The rod carries the force of a 50 mm air cylinder to a door lever. Measure from the piston's front face.

- Piston: 22.4 mm long, threaded M14 x 1.5. Its mouth has a 14.4 mm O-ring seat, 4.5 mm deep, with a lead-in 15.7 mm wide at the face. O-ring 11.5 x 1.5.
- The rod slides in a 20 mm bush and a lip seal for a 20 mm rod.
- A rod end with a 3/8-24 shank has its centre 350.3 mm ahead of the piston. Its lock nut bears 24 mm behind that centre, and the shank goes 25.3 mm further.
- Someone must be able to hold the rod while that nut is tightened.
- Push 1,963 N, pull 1,649 N; a child hanging on it bends it by 46 N·m.
- The exposed length meets damp, salt and grit.
- Yearly need: 5,000.

Bending governs. At 19.9 mm the section modulus is 774 mm³, so 46 N·m gives 60 MPa, which is modest for C45. The rod starts as bright bar. Both ends are turned, then it is ground without centres and hard chromed, for the seal's sake and against salt.

From shoulder to tip it is 326.3 mm, which puts the lock nut's face where the rod end needs it. The stud is 22 mm long and ends 0.4 mm inside the piston. Behind the shoulder are a 14.3 mm land that backs the O-ring and a 12 mm groove for the ring, which doubles as the thread's relief. The land lies wholly in the piston's lead-in, which is 1.8 mm deep, so it is the thread that centres the piston. The pull there is 1,649 N on 113 mm², or 15 MPa.

The tip is threaded 27 mm deep for the rod end. Two flats, 18 mm apart and 8 mm long, take a spanner and still leave 4.2 mm beside the thread.

The part in CadQuery (millimetres):

```python
"""Rod. The rod reaches far past the cover when it is in, to meet the door's lever."""

import cadquery as cq

# threads: d, pitch, core
PISTON_THREAD = (14, 1.5, 12.5)  # M14 x 1.5, with threadlocker
EYE_THREAD = (9.525, 1.058, 8.5)  # 3/8-24 UNF; each eye can be set out 15 and locked by its nut
GASKET_LAND = 1.8
GASKET_GROOVE = 2.5
GASKET_PLAY = 0.1
GASKET_TO = GASKET_LAND + GASKET_GROOVE
BARREL_LEN = 197
REAR_LEN = 26
FRONT_LEN = 27
SPIGOT = 11
PORT_AT = 14
EYE_TAP, EYE_DEPTH = 27, 30
ROD_D, ROD_PLAY, ROD_OUT, ROD_EDGE = 20, 0.1, 137, 1
ROD_FLATS = 18
ROD_FLAT_LEN = 8
STUD_LEN, STUD_GROOVE_D, STUD_SEAT_D = 22, 12, 14.4
PISTON_W = 18
HUB_H = 2.2
BUMPER_H = 3.5
VALVE_LEN = 60
WORK_AT = 9
HOUSING_LEN = 13.5
SOLENOID_LEN = 14
PLUG_OUT = 12
REAR_Z = VALVE_LEN / 2 + HOUSING_LEN + SOLENOID_LEN + PLUG_OUT - WORK_AT - PORT_AT  # this and the next heights are the whole cylinder's; they serve only to find ROD_LEN
BARREL_Z = REAR_Z + REAR_LEN
FRONT_Z = BARREL_Z + BARREL_LEN + FRONT_LEN
PISTON_LEN = PISTON_W + 2 * HUB_H
PISTON_Z = BARREL_Z + SPIGOT + BUMPER_H - HUB_H
ROD_Z = PISTON_Z + PISTON_LEN
ROD_LEN = FRONT_Z + ROD_OUT - ROD_Z


def half_section(points):
    """Half of a round piece's section, from (diameter, z) corners."""
    return cq.Workplane("XZ").polyline([(d / 2, z) for d, z in points]).close()


def turned(points):
    return half_section(points).revolve(360, (0, 0, 0), (0, 1, 0))


def tapped(thread, tap, depth, lead=0.4):
    d, _, core = thread
    return [(0, 0), (d + 2 * lead, 0), (d, lead), (d, tap), (core, tap), (core, depth), (0, depth + 0.3 * core)]


def gasket_neck(seat_d, root, thread_d):
    """From a shoulder: the land, and the O-ring's groove, which is also the thread's relief."""
    land = seat_d - GASKET_PLAY
    return [(land, 0), (land, GASKET_LAND), (root, GASKET_LAND), (root, GASKET_TO), (thread_d, GASKET_TO)]


d, stud = ROD_D - ROD_PLAY, PISTON_THREAD[0]
neck = [(across_neck, -z) for across_neck, z in reversed(gasket_neck(STUD_SEAT_D, STUD_GROOVE_D, stud))]
rod = turned([(0, -STUD_LEN), (stud - 2, -STUD_LEN), (stud, 1 - STUD_LEN), *neck, (d - 1, 0), (d, 1.5),
              (d, ROD_LEN - ROD_EDGE), (d - 2 * ROD_EDGE, ROD_LEN), (0, ROD_LEN)])
flats = (
    cq.Workplane("XY", origin=(0, 0, ROD_LEN))
    .rarray(1, ROD_FLATS + ROD_D, 1, 2)
    .rect(2 * ROD_D, ROD_D)
    .extrude(-ROD_FLAT_LEN)
)
eye_hole = turned([(across_hole, ROD_LEN - z) for across_hole, z in tapped(EYE_THREAD, EYE_TAP, EYE_DEPTH)])

result = rod.cut(flats).cut(eye_hole)
```
